A touch screen, a fingerprint reader and a small camera lie in the sloping head of a printed housing. One dark front piece has to frame all three and keep them in place. Make it for 200 units a year.

Datum: centre of the housing's rim plane, x down the slope.
- Housing: 262 × 236 mm outside, with M3 threads at (±120, ±107). Seats inside support each device from below.
- Screen: centre (-15, 0). Its glass is 167.2 × 217.2 mm and stands 3 mm above the rim plane; its body below is 177 × 227 mm. 520 g.
- Fingerprint reader: centre (92, 50), a 20 mm barrel 3 mm high on a 28 mm flange.
- Camera: centre (-116, 0), a 12 mm barrel 3 mm high on an 18 × 36 mm case.
- Fingers press on the screen and the reader all day, and the surface is wiped with disinfectant. Nothing should catch dirt.

Glass and barrels all stand 3 mm high, so a 3 mm sheet lies flush with them. Only the narrow gaps, four screw heads, the shallow recesses in reader and camera, and the 1 mm ledge that the housing's rim leaves round the sheet can still catch dirt. Black acrylic is coloured right through and needs no paint. It is cut flat by laser, with no tool to make.

The outline is 260 × 234 mm, 1 mm inside the housing all round. The screen's opening is 168 × 218 mm, which leaves 0.4 mm round the glass and covers 4.5 mm of the body behind it. The holes for reader and camera are 0.4 mm larger than their barrels and cover their flanges in the same way. Four M3 screws then clamp all three devices onto their seats. Thin tape between the devices and the sheet, round each opening, keeps disinfectant from running through the gaps into the housing. The same tape has to lie on the housing's rim, all round under the sheet's edge: it closes that joint too, and keeps the sheet level.

Beside the short sides of the screen only 8 mm of sheet remains, so the piece is fragile until it is screwed down. Alcohol can craze acrylic, above all at cut edges, so the hospital's wipes have to be tested on it.

CAD program (CadQuery, mm):

```python
"""Pod bezel."""

import cadquery as cq

LENS_T = 3
POD_L = 262
POD_W = 236
SCREEN_X, SCREEN_L, SCREEN_W = -15, 168, 218  # 10.4 inch touch screen
CLEAR = {3: 3.4, 4: 4.5, 5: 5.5, 6: 6.6}
POD_SCREWS = [(sx * (POD_L / 2 - 11), sy * (POD_W / 2 - 11)) for sx in (-1, 1) for sy in (-1, 1)]
FINGER_AT, FINGER_D, POD_CAMERA_AT, PIN_CAMERA_D = (92, 50), 20, (-116, 0), 12


window = (
    cq.Workplane("XY")
    .center(SCREEN_X, 0)
    .rect(SCREEN_L, SCREEN_W)
    .extrude(LENS_T)
    .edges("|Z")
    .fillet(1)
)

bezel = (
    cq.Workplane("XY")
    .rect(POD_L - 2, POD_W - 2)
    .extrude(LENS_T)
    .edges("|Z")
    .fillet(6)
    .cut(window)
    .faces(">Z")
    .workplane(origin=(0, 0, 0))
    .pushPoints(POD_SCREWS)
    .hole(CLEAR[3])
    .pushPoints([FINGER_AT])
    .hole(FINGER_D + 0.4)
    .pushPoints([POD_CAMERA_AT])
    .hole(PIN_CAMERA_D + 0.4)
)

result = bezel
```
